Twenty of these a year join a steering servo to a wheel's drive servo on a slope mower. The datum is the centre of the steering horn's downward face: 20 mm across, four M3 threads on a 14 mm circle, and a 5.6 mm screw head in the middle. The drive shaft is level and crosses the steering axis 48 mm below; its servo's case is 40 × 20 mm and upright, with the shaft 10 mm from the lower end, lug holes on 49 × 10 mm, and the lugs' wheel-side face 25 mm from the steering axis. A wheel 60 mm across and 20 wide turns centred under the horn, and the ground, 78 mm below the datum, pushes it with 13 N upward and 8 N sideways, among stones and wet grass.

One bend does the job: a flange under the horn and a leg beside the wheel. I laser-cut it from 3 mm aluminium 5052-H32, which bends well at the 4 mm inner radius.

The leg is 30 mm wide with a 40.6 × 20.6 mm window for the servo, which leaves strips of 4.7 mm. If they carried everything without help from the servo's case, bending at the window's top would be 8 × 60 + 13 × 23.5 = 786 N mm, or about 56 MPa on the two strips. That is well below yield.

The lug holes are tapped M3, so no nuts stand beside the wheel. The laser cuts these four at the 2.5 mm tapping size; at the thread's full 3 mm they would leave the tap no metal and the servo's screws no hold. The flange is rounded about the steering axis, and its 6.5 mm eye clears the horn's centre screw. The foot ends 20 mm below the shaft, just past the lower lug, and so only 10 mm above ground.

The model, in CadQuery:

```python
"""Wheel bracket. The steering axis is Z, the horn's face z = 0; the leg hangs at +Y."""

import cadquery as cq

M3_TAP_DRILL = 2.5
M3_CLEAR = 3.4
DECK_Z, DECK_T = 90, 3
DECK_TOP = DECK_Z + DECK_T
SERVO_L, SERVO_W, SERVO_NOSE = 40, 20, 10
SERVO_MID = SERVO_L / 2 - SERVO_NOSE
LUG_PITCH = (49, 10)
LUG_HOLES = [(SERVO_MID + i * LUG_PITCH[0] / 2, j * LUG_PITCH[1] / 2) for i in (-1, 1) for j in (-1, 1)]
SERVO_CUTOUT = (SERVO_L + 0.6, SERVO_W + 0.6)
SPLINE_END = 12.5
HORN_T = 2.5
HORN_PCD = 14
HORN_FACE = SPLINE_END + HORN_T
WHEEL_D = 60
WHEEL_W = 20
BRACKET_W, BRACKET_T, BRACKET_R, BRACKET_FOOT, BRACKET_EYE = 30, 3, 4, 20, 6.5
BRACKET_BACK = WHEEL_W / 2 + HORN_FACE
FORK_Z = DECK_TOP - HORN_FACE
AXLE_DROP = FORK_Z - WHEEL_D / 2

outer, drop = BRACKET_R + BRACKET_T, AXLE_DROP + BRACKET_FOOT
bracket = (
    cq.Workplane("YZ")
    .moveTo(0, 0)
    .lineTo(BRACKET_BACK - outer, 0)
    .tangentArcPoint((BRACKET_BACK, -outer), relative=False)
    .lineTo(BRACKET_BACK, -drop)
    .lineTo(BRACKET_BACK - BRACKET_T, -drop)
    .lineTo(BRACKET_BACK - BRACKET_T, -outer)
    .tangentArcPoint((BRACKET_BACK - outer, -BRACKET_T), relative=False)
    .lineTo(0, -BRACKET_T)
    .close()
    .extrude(BRACKET_W / 2, both=True)
    .edges("|Y and <Z")
    .fillet(BRACKET_R)
    .union(cq.Workplane("XY").circle(BRACKET_W / 2).extrude(-BRACKET_T))
    .faces(">Z")
    .workplane(origin=(0, 0, 0))
    .hole(BRACKET_EYE, BRACKET_T)
    .polarArray(HORN_PCD / 2, 45, 360, 4)
    .hole(M3_CLEAR, BRACKET_T)
)

leg = cq.Plane(origin=(0, BRACKET_BACK, -AXLE_DROP), xDir=(0, 0, 1), normal=(0, -1, 0))
cutout = cq.Sketch().rect(*SERVO_CUTOUT).vertices().fillet(1)
bracket = bracket.cut(cq.Workplane(leg).center(SERVO_MID, 0).placeSketch(cutout).extrude(BRACKET_T))
bracket = bracket.cut(
    cq.Workplane(leg).pushPoints(LUG_HOLES).circle(M3_TAP_DRILL / 2).extrude(BRACKET_T)  # tapped M3 after cutting
)

result = bracket
```
